This is the link between shoulder and elbow of a hanging welding robot, 400 a year. Both joints lie on its inner side. Datum: the shoulder axis at the output face of its reducer.

The shoulder output is 175 mm in diameter, with nine M12 threads on 130 mm and a 10 mm pin at radius 65. The elbow axis is parallel, 800 mm away. Its output face lies 4 mm further out and is 112 mm in diameter, with nine M10 threads on 84 mm and an 8 mm pin at radius 42.

The arm must strike the joints' stops. At the shoulder that takes a 50 mm wide lug at radius 146, 20° behind the arm's centreline, for 54 kN. At the elbow it takes a 36 mm lug at radius 97, 10° behind the line back to the shoulder, for 25 kN. The bumpers are centred 39.5 mm inward of the datum at the shoulder and 24 mm at the elbow; the faces that carry their blocks lie 62 and 39 mm inward. With a joint at zero, a gauge pin from the neighbouring link enters the end of the lug, on the lug's centreline: 8 mm at radius 146 at the shoulder, 5 mm at radius 89 at the elbow.

The shoulder drive peaks at 2,460 N m. Three cables of 12, 10 and 6 mm run along the link, protected from spatter.

Light weight counts on a hanging arm, and the cables want a closed duct, so the link is a hollow A356 sand casting, aged to T6. Between the hubs it is a box 144 mm wide at its narrowest and 120 deep, with 7 mm walls. Near the elbow the depth falls to about 80 mm; even the full 2,460 N m there would give only some 23 MPa.

Three round hatches open the outer side: 160 mm at the shoulder, 112 at the elbow and 64 between them for the harness. The core stands in them during casting, and later the end ones let a wrench reach the reducer screws.

Each hub centres on its reducer by a recess 4 mm deep. The floors are 20 and 16 mm thick. At 50 kN each, nine M12 screws hold 9 × 50 × 0.15 × 0.065 = 4.4 kN m by friction.

The stop lugs are cast on. Each runs by a fillet into a wide foot that spreads the blow to the hub and side walls.

The part in FreeCAD (millimetres):

```python
"""Upper arm. The shoulder axis is the y axis; x points forward, z to the elbow, and s = -y outward. The brief's datum, the output face of the shoulder reducer, lies at s = 114."""

import math
import FreeCAD as App
import Part
from FreeCAD import Vector

UPPER_ARM = 800


def on_x(x, y=0, z=0):
    return App.Placement(Vector(x, y, z), App.Rotation(Vector(1, 1, 1), 120))


def on_s(s, x=0, z=0, way=1):
    return App.Placement(Vector(x, -s, z), App.Rotation(Vector(1, 0, 0), 90 * way))


def polar(radius, angle, u=0, v=0):
    return u + radius * math.cos(math.radians(angle)), v + radius * math.sin(math.radians(angle))


def ring(circle, count, start=0):
    return [polar(circle / 2, start + 360 * k / count) for k in range(count)]


DRAFT = 1.5
STOCK = 3
LEAD_IN = 0.6
PITCH = {5: 0.8, 6: 1, 8: 1.25}
CLEARANCE = {10: 11, 12: 13.5}
REDUCER_2_OUTPUT, REDUCER_2_FACE = 175, 62
REDUCER_3_OUTPUT, REDUCER_3_FACE = 112, 43
LOCK_WASHER = 0.6  # DIN 6798 A, drawn flat
WASHER_10, WASHER_12 = 2, 2.5  # ISO 7089, 300 HV
STOP_2 = (146, 50, 110)  # radius, lug, angle
STOP_3 = (97, 36, -100)
LUG_GAP = 4
LUG_2_SPAN = (127, 185)
LUG_3_SPAN = (82.5, 112)
LUG_2_FOOT = (101, 12, [(-102, 62, 14), (0, 0, -91), (48, 86, 6), (40, 200, 14), (-94, 196, 14)])  # face, fillet, plan
LUG_3_FOOT = (111, 6, [(46, -62, 8), (0, 0, -66), (-52, -58, 8), (-52, -124, 8), (46, -124, 8)])
GAUGE = {2: 8, 3: 5}
ZERO = {2: polar(STOP_2[0], STOP_2[2]), 3: polar(89, STOP_3[2])}
ZERO_DEPTH = 8
SHEET = 3
LUG = 1
CASE_2_S = 52
HUB_2_S = CASE_2_S + REDUCER_2_FACE
CASE_3_S = 75
HUB_3_S = CASE_3_S + REDUCER_3_FACE
ARM_NEAR, ARM_PARTING, ARM_FAR, ARM_PAD, ARM_WALL, ARM_HALF = 80, 150, 200, 205, 7, 72
HUB_2_R, HUB_3_R, HUB_FLOOR, HUB_RIM, CREASE_Z = 122, 88, 134, 4, 600
HATCH_2, HATCH_3, HATCH_MID, HATCH_Z = 160, 112, 64, 380  # openings on the far side
HATCHES = [(0, HATCH_2), (HATCH_Z, HATCH_MID), (UPPER_ARM, HATCH_3)]
CORE_PLUG_Z, CORE_PLUG, PANEL_SCREW_Z = 497, 24, 451
# clearance holes: d, on, spots, grip
HUB_2_SCREWS = (12, on_s(HUB_FLOOR + WASHER_12), ring(130, 9, 110), HUB_FLOOR + WASHER_12 - HUB_2_S)
HUB_3_SCREWS = (10, on_s(HUB_FLOOR + WASHER_10, 0, UPPER_ARM), ring(84, 9, 90), HUB_FLOOR + WASHER_10 - HUB_3_S)
HUB_2_DOWEL = 10
HUB_3_DOWEL = 8
HUB_2_PIN = (65, 130)
HUB_3_PIN = (42, 110)
EDGE_BOSSES, EDGE_BOSS, EDGE_BOSS_X = (577, 662), 20, 81
# threads: d, length, on, spots, grip, way
HATCH_2_SCREWS = (5, 10, on_s(ARM_PAD + SHEET), ring(HATCH_2 + 18, 6), SHEET)
HATCH_3_SCREWS = (5, 10, on_s(ARM_PAD + SHEET, 0, UPPER_ARM), ring(HATCH_3 + 18, 6), SHEET)
HATCH_MID_SCREWS = (5, 10, on_s(ARM_PAD + SHEET, 0, HATCH_Z), ring(HATCH_MID + 18, 4, 45), SHEET)
GREASE_3, GREASE_BOSS = (8, 8, on_s(HUB_FLOOR + STOCK), [(0, 0), (0, UPPER_ARM)], 0), 22
ARM_EARTH = (5, 8, on_s(HUB_FLOOR + LUG + LOCK_WASHER, 0, UPPER_ARM), [(21, 0)], LUG + LOCK_WASHER)
PANEL_SCREW = (6, 6, on_s(ARM_NEAR - 3, 0, PANEL_SCREW_Z), [(0, 0)], 0, -1)


def half_section(outline):
    """The (radius, height) outline in the XZ plane. A third value rounds that corner."""
    points = [Vector(p[0], 0, p[1]) for p in outline]
    corners = []
    for k, corner in enumerate(points):
        radius = outline[k][2] if len(outline[k]) > 2 else 0
        if not radius:
            corners.append((corner, None, corner))
            continue
        back = (points[k - 1] - corner).normalize()
        ahead = (points[(k + 1) % len(points)] - corner).normalize()
        half = back.getAngle(ahead) / 2
        reach = radius / math.tan(half)
        middle = corner + (back + ahead).normalize() * (radius / math.sin(half) - radius)
        corners.append((corner + back * reach, middle, corner + ahead * reach))
    edges = []
    for k, (start, middle, end) in enumerate(corners):
        edges.append(Part.makeLine(corners[k - 1][2], start))
        if middle:
            edges.append(Part.Arc(start, middle, end).toShape())
    return Part.Face(Part.Wire(edges))


def turned(outline, on=App.Placement()):
    solid = half_section(outline).revolve(Vector(0, 0, 0), Vector(0, 0, 1), 360)
    solid.Placement = on
    return solid


def disc(d, z0, z1, on, bore=0, edge=0):
    return turned([(bore / 2, z0), (d / 2, z0, edge), (d / 2, z1, edge), (bore / 2, z1)], on)


def faced(on, d, bore=0):
    """The machining stock to take off a round pad."""
    return disc(d, 0, 3 * STOCK, on, bore)


def seat(on, d, depth, boss=0):
    """A bore into the face, with its lead-in; a boss may stay in its middle."""
    return turned([(boss / 2, 0), (boss / 2, -depth), (d / 2, -depth), (d / 2, -LEAD_IN), (d / 2 + LEAD_IN, 0)], on)


def tangents(circles):
    """The straight runs of a band laid anticlockwise round circles (u, v, radius); a negative radius is a hollow."""
    runs = []
    for (u0, v0, r0), (u1, v1, r1) in zip(circles, circles[1:] + circles[:1]):
        side = math.degrees(math.atan2(v1 - v0, u1 - u0) - math.acos((r0 - r1) / math.hypot(u1 - u0, v1 - v0)))
        runs.append((polar(r0, side, u0, v0), polar(r1, side, u1, v1), side))
    return runs


def outlined(circles, grow=0, height=0):
    """The outline round those circles, grown all round."""
    circles = [(u, v, r + grow) for u, v, r in circles]
    runs = tangents(circles)
    edges = []
    for k, (u, v, r) in enumerate(circles):
        turn = (runs[k][2] - runs[k - 1][2]) % 360 - 360 * (r < 0)
        start = Vector(*runs[k - 1][1], height)
        middle = Vector(*polar(r, runs[k - 1][2] + turn / 2, u, v), height)
        end = Vector(*runs[k][0], height)
        edges.append(Part.Arc(start, middle, end).toShape())
        edges.append(Part.makeLine(end, Vector(*runs[k][1], height)))
    return Part.Wire(edges)


def oblong(u0, u1, v0, v1, r):
    return [(u1 - r, v1 - r, r), (u0 + r, v1 - r, r), (u0 + r, v0 + r, r), (u1 - r, v0 + r, r)]


def slab(circles, on, height):
    solid = Part.Face(outlined(circles)).extrude(Vector(0, 0, height))
    solid.Placement = on
    return solid


def drafted(circles, on, height, edge=0, grow=0, draft=DRAFT):
    """The outline drawn from the plane with draft, its far edge rounded."""
    shrink = abs(height) * math.tan(math.radians(draft))
    block = Part.makeLoft([outlined(circles, grow), outlined(circles, grow - shrink, height)], True, True)
    if edge:
        block = block.makeFillet(edge, [e for e in block.Edges if all(abs(v.Z - height) < 0.001 for v in e.Vertexes)])
    block.Placement = on
    return block


def pad(on, d, height, edge=2):
    """A round cast boss that stands on the plane."""
    return turned([(0, 0), (d / 2 + abs(height) * math.tan(math.radians(2 * DRAFT)), 0), (d / 2, height, edge), (0, height)], on)


def turned_at(on, spots, outline, way=1):
    """The same turned shape at each spot, z toward the screw's head."""
    tool = turned(outline)
    flip = App.Rotation(Vector(1, 0, 0), 180 if way < 0 else 0)
    return Part.makeCompound([tool.transformed((on * App.Placement(Vector(*spot, 0), flip)).toMatrix()) for spot in spots])


def tapped(d, length, on, spots, grip, way=1, through=0):
    """The threads for these screws: blind, with the drill's run-out and point, or through so much."""
    r, core, top = d / 2, (d - PITCH[d]) / 2, -grip
    end = top - (through or length - grip + 2 * PITCH[d])
    floor = end - 2 * PITCH[d]
    outline = [(0, top + 0.3), (r, top + 0.3), (r, end)]
    if through:
        outline += [(0, end)]
    else:
        outline += [(core, end), (core, floor), (0, floor - core * math.tan(math.radians(20)))]
    return turned_at(on, spots, outline, way)


def drilled(d, on, spots, grip):
    """The clearance holes for these screws."""
    r = CLEARANCE[d] / 2
    return turned_at(on, spots, [(0, -grip - 0.5), (r, -grip - 0.5), (r, 0), (0, 0)])


def reamed(on, d, depth, run_out=1):
    """A blind dowel hole, with the drill's run-out and point."""
    core = d / 2 - 0.1
    return turned([(0, 0), (d / 2, 0), (d / 2, -depth), (core, -depth), (core, -depth - run_out), (0, -depth - run_out - core * math.tan(math.radians(20)))], on)


def lug_plan(stop, span, grow=0):
    _, lug, angle = stop
    return [(*polar(v, angle + 90, *polar(u, angle)), 4 + grow) for u, v, _ in oblong(*span, -lug / 2, lug / 2, 4)]


ARM_GATE = -HUB_2_R - 1
GATE_CUT = (HUB_2_R - 0.6, -74, -32, 20, 48)  # the gate is milled off flush with the hub: radius, start and sweep of the cut, the cutter, and the cut's length along the axis
ARM_PLAN = [(0, 0, HUB_2_R), (ARM_HALF + 1500, 470, -1500), (ARM_HALF + 200, 690, -200), (0, UPPER_ARM, HUB_3_R), (-ARM_HALF - 200, 690, -200), (-ARM_HALF - 1500, 470, -1500)]


def arm_body(wall):
    """The upper arm, so far under its surface: the plan drawn both ways from the parting, ramped down to the hubs."""
    near, floor = ARM_NEAR + wall, HUB_FLOOR + STOCK if wall else HUB_3_S + 2
    inner = drafted(ARM_PLAN, on_s(ARM_PARTING), near - 10 - ARM_PARTING, grow=-wall)
    side = half_section([(0, -200), (-floor, -200), (-floor, 140 + 2 * wall, 40), (-near, 250 + wall, 40), (-near, CREASE_Z - wall / 2, 40), (-floor, 712, 40), (-floor, 1000), (0, 1000)])
    side.Placement = App.Placement(Vector(-200, 0, 0), App.Rotation(Vector(0, 0, 1), 90))
    inner = inner.cut(side.extrude(Vector(400, 0, 0))).removeSplitter()
    rim = [e for e in inner.Edges if e.BoundBox.YMin > 1 - ARM_PARTING and e.BoundBox.ZLength > 0.1]
    inner = inner.makeFillet(14 - wall, rim)
    outer = drafted(ARM_PLAN, on_s(ARM_PARTING), ARM_FAR - wall - ARM_PARTING, 14 - wall, -wall)
    return inner.fuse(outer).removeSplitter()


LUGS = [(STOP_2, LUG_2_SPAN, CASE_2_S + LUG_GAP, 0), (STOP_3, LUG_3_SPAN, CASE_3_S + LUG_GAP, UPPER_ARM)]


def stop_lug(stop, span, end, z, foot):
    face, fillet, plan = foot
    lug = drafted(plan, on_s(ARM_PARTING, 0, z), face - ARM_PARTING, 3)
    lug = lug.fuse(drafted(lug_plan(stop, span, 0.4), on_s(face, 0, z), end - STOCK - face, draft=1.1)).removeSplitter()
    top = [f for f in lug.Faces if isinstance(f.Surface, Part.Plane) and abs(f.CenterOfMass.y + face) < 0.01][0]
    root = min(top.Wires, key=lambda wire: wire.BoundBox.DiagonalLength)
    return lug.makeFillet(fillet, root.Edges)


def upper_arm_skin():
    pieces = [
        pad(on_s(HUB_FLOOR), REDUCER_2_OUTPUT + 24, HUB_2_S - HUB_RIM - STOCK - HUB_FLOOR),
        pad(on_s(HUB_FLOOR, 0, UPPER_ARM), REDUCER_3_OUTPUT + 22, HUB_3_S - HUB_RIM - STOCK - HUB_FLOOR),
    ]
    for z, hatch in HATCHES:
        pieces.append(pad(on_s(ARM_FAR - 5, 0, z), hatch + 34, ARM_PAD + STOCK - ARM_FAR + 5))
    pieces.append(drafted([(0, 300, 40), (0, CORE_PLUG_Z + 6, 36)], on_s(ARM_NEAR + 2), -3.5, 1, draft=10))
    pieces.append(pad(on_s(ARM_NEAR + 2, 0, CORE_PLUG_Z), 44, -7, 1))
    pieces.append(pad(on_s(ARM_NEAR + 2, 0, PANEL_SCREW_Z), 16, -7, 1))
    for lug, foot in zip(LUGS, (LUG_2_FOOT, LUG_3_FOOT)):
        pieces.append(stop_lug(*lug, foot))
    for z in EDGE_BOSSES:
        pieces.append(turned([(0, ARM_HALF - 5), (EDGE_BOSS / 2, ARM_HALF - 5), (EDGE_BOSS / 2, EDGE_BOSS_X - 0.5, 3), (0, EDGE_BOSS_X)], on_x(0, -ARM_PARTING, z)))
    for way in (1, -1):  # where the gate is cut off
        pieces.append(drafted(oblong(-26, 26, ARM_GATE - 2, 6 - HUB_2_R, 1), on_s(ARM_PARTING), 20 * way))
    skin = arm_body(0)
    for piece in pieces:
        skin = skin.fuse(piece)
    return skin.removeSplitter()


def upper_arm_room():
    room = arm_body(ARM_WALL)
    for z, hatch in HATCHES:
        room = room.cut(disc(hatch + 38, -3, 10, on_s(ARM_FAR - ARM_WALL, 0, z), edge=2))
        room = room.fuse(disc(hatch, -10, 20, on_s(ARM_FAR - ARM_WALL, 0, z)))
    return room.removeSplitter()


def gate_cut():
    radius, start, sweep, cutter, length = GATE_CUT
    path, end = radius + cutter / 2, start + sweep

    def at(r, angle):
        return Vector(*polar(r, angle), -length / 2)

    start_tip = Vector(*polar(cutter / 2, start + 90, *polar(path, start)), -length / 2)
    end_tip = Vector(*polar(cutter / 2, end - 90, *polar(path, end)), -length / 2)
    slot = Part.Wire([
        Part.Arc(at(radius, start), at(radius, start + sweep / 2), at(radius, end)).toShape(),
        Part.Arc(at(radius, end), end_tip, at(radius + cutter, end)).toShape(),
        Part.Arc(at(radius + cutter, end), at(radius + cutter, start + sweep / 2), at(radius + cutter, start)).toShape(),
        Part.Arc(at(radius + cutter, start), start_tip, at(radius, start)).toShape(),
    ])
    solid = Part.Face(slot).extrude(Vector(0, 0, length))
    solid.Placement = on_s(ARM_PARTING)
    return solid


def make_upper_arm():
    cuts = [upper_arm_room()]
    for z, face, output, hatch in ((0, HUB_2_S, REDUCER_2_OUTPUT, HATCH_2), (UPPER_ARM, HUB_3_S, REDUCER_3_OUTPUT, HATCH_3)):
        cuts.append(faced(on_s(face - HUB_RIM, 0, z, -1), output + 30, GREASE_BOSS))
        cuts.append(seat(on_s(face - HUB_RIM, 0, z, -1), output, HUB_RIM, boss=GREASE_BOSS))
        cuts.append(faced(on_s(HUB_FLOOR, 0, z), hatch - 4, GREASE_BOSS))
    for z, hatch in HATCHES:
        cuts.append(faced(on_s(ARM_PAD, 0, z), hatch + 40))
    cuts.append(gate_cut())
    cuts.append(faced(on_s(ARM_NEAR - 3, 0, CORE_PLUG_Z, -1), 48))
    cuts.append(faced(on_s(ARM_NEAR - 3, 0, PANEL_SCREW_Z, -1), 22))
    cuts.append(disc(CORE_PLUG, -14, 0, on_s(ARM_NEAR - 3, 0, CORE_PLUG_Z, -1)))
    for bolts, pin, d in ((HUB_2_SCREWS, HUB_2_PIN, HUB_2_DOWEL), (HUB_3_SCREWS, HUB_3_PIN, HUB_3_DOWEL)):
        _, on, _, grip = bolts
        cuts.append(drilled(*bolts))
        cuts.append(seat(on * App.Placement(Vector(*polar(*pin), -grip), App.Rotation(Vector(1, 0, 0), 180)), d, grip))
    for axis, (stop, span, end, z) in zip((2, 3), LUGS):
        cuts.append(slab(lug_plan(stop, span, 1), on_s(end, 0, z), -STOCK - 1))
        cuts.append(reamed(on_s(end, ZERO[axis][0], ZERO[axis][1] + z, -1), GAUGE[axis], ZERO_DEPTH))
    for bolts in (HATCH_2_SCREWS, HATCH_3_SCREWS, HATCH_MID_SCREWS, ARM_EARTH):
        cuts.append(tapped(*bolts))
    cuts.append(tapped(*PANEL_SCREW, through=14))
    cuts.append(tapped(*GREASE_3, through=32))
    arm = upper_arm_skin()
    for tool in cuts:
        arm = arm.cut(tool)
    return arm.removeSplitter()


result = make_upper_arm()
Part.show(result)
```
